- Cross pin that takes a balancing strut's pull into an aluminium link arm.
- Datum: the outer face of the arm's lug. A 40 mm bore runs 201 mm deep from it, and a 30 mm hole through its end lets the air out. A slot crosses the bore between 87 and 153 mm.
- In the slot a bearing with a 40 mm bore, 28 mm wide, is centred at 120 mm.
- A cover plate, 6 mm thick, is held on the lug's face by two M8 screws, 72 mm apart. Between them it has two 9 mm holes, 20 mm apart, centred on the bore.
- Pull: 40.6 kN at the bearing, at most 56.4 kN. The arm rocks, but the pin must not turn in the lug.
- It must come out from the cover's side for service.
- 400 a year.

The pin is a beam loaded in the middle. If the lugs bear 10 mm inside the slot's walls, bending at the bearing is 20.3 kN × 36 mm = 731 N m. On a 40 mm bar that is 116 MPa, and 162 MPa at the highest pull. Tempered 42CrMo4 carries this easily. Induction hardening protects the surface where the bearing's ring may creep.

It is 200 mm long, 1 mm less than the bore, so it ends flush under the cover. That gives 87 mm of support on the outer side and 47 mm on the inner, which keeps the pressure on the aluminium low.

After facing, chamfering and hardening, it is ground to 39.98 mm, to slide in without rattling.

The outer end has two M8 threads, 18 mm deep and 20 mm apart. Screwed to the cover, the pin cannot turn; with the cover off the lug, the same screws pull it out. Before that, the arm must be propped and the strut's pressure let off, or the strut's eye jumps as the pin leaves it.

The model, in build123d:

```python
"""Eye pin. z = 0 is its inner end; the threaded end, at z = 200, lies level with the lug's outer face."""

from collections import namedtuple
from types import SimpleNamespace as Sizes
from build123d import *

Ring = namedtuple("Ring", "bore outer width")
PITCH = {3: 0.5, 4: 0.7, 5: 0.8, 6: 1, 8: 1.25, 10: 1.5, 12: 1.75, 16: 2, 20: 2.5, 24: 3}
SEAT_PLAY = 0.04
LEAD_IN = 1
STUD_M = 30
ROD_EYE = Sizes(name="Rod", r=54, tail=92, neck=60, width=60, gap=64.4, stud=STUD_M, bearing=Ring(40, 80, 28), kn=98, circlip=Ring(70, 83.5, 2.5))
EYE_PIN_L = 200
EYE_PIN_HOLES = 20


def outline(points, plane=Plane.XY):
    """A polygon; a third number rounds that corner."""
    with BuildSketch(plane) as sketch:
        area = sum(a[0] * b[1] - a[1] * b[0] for a, b in zip(points, [*points[1:], points[0]]))
        Polygon(*[p[:2] for p in points[::1 if area > 0 else -1]], align=None)
        for x, y, *radius in points:
            if radius:
                fillet(sketch.vertices().sort_by_distance((x, y, 0))[0], radius[0])
    return sketch.sketch


def oblong(x0, x1, y0, y1, radius=0):
    return [(x, y, radius) if radius else (x, y) for x, y in ((x0, y0), (x1, y0), (x1, y1), (x0, y1))]


def turned(profile, plane=Plane.XY, mode=Mode.ADD):
    """Revolves (radius, height) points about the plane's normal."""
    side = Plane(plane.origin, x_dir=plane.x_dir, z_dir=-plane.y_dir)
    return revolve(outline(profile, side), Axis(plane.origin, plane.z_dir), mode=mode)


def round_bar(d, z0, z1, plane=Plane.XY, mode=Mode.ADD, bore=0):
    return turned(oblong(bore / 2, d / 2, z0, z1), plane, mode)


def upright(x=0, y=0, z=0):
    return Plane((x, y, z), x_dir=(1, 0, 0), z_dir=(0, 0, 1))


def pair(spacing):
    return [(-spacing / 2, 0), (spacing / 2, 0)]


Holes = namedtuple("Holes", "plane spots d depth m thread pitch", defaults=(0, 0, 0))


def tapped(plane, spots, m, thread, pitch=0, depth=0):
    pitch = pitch or PITCH[m]
    return Holes(plane, spots, round(m - pitch + 0.01, 1), depth or thread + 2 * pitch, m, thread, pitch)


def drill(*sets):
    for holes in sets:
        for d, depth in ((holes.d, holes.depth), (holes.m, holes.thread)):
            if d:
                with BuildSketch(holes.plane.offset(2 if holes.m else 0)) as mouths:
                    with Locations(*holes.spots):
                        Circle(d / 2)
                extrude(mouths.sketch, -depth - (2 if holes.m else 0), mode=Mode.SUBTRACT)


EYE_PIN_THREADS = tapped(upright(z=EYE_PIN_L), pair(EYE_PIN_HOLES), 8, 18)

with BuildPart() as pin:
    round_bar(ROD_EYE.bearing.bore - SEAT_PLAY / 2, 0, EYE_PIN_L)
    chamfer(pin.edges().filter_by(GeomType.CIRCLE), LEAD_IN)
    drill(EYE_PIN_THREADS)

result = pin.part
```
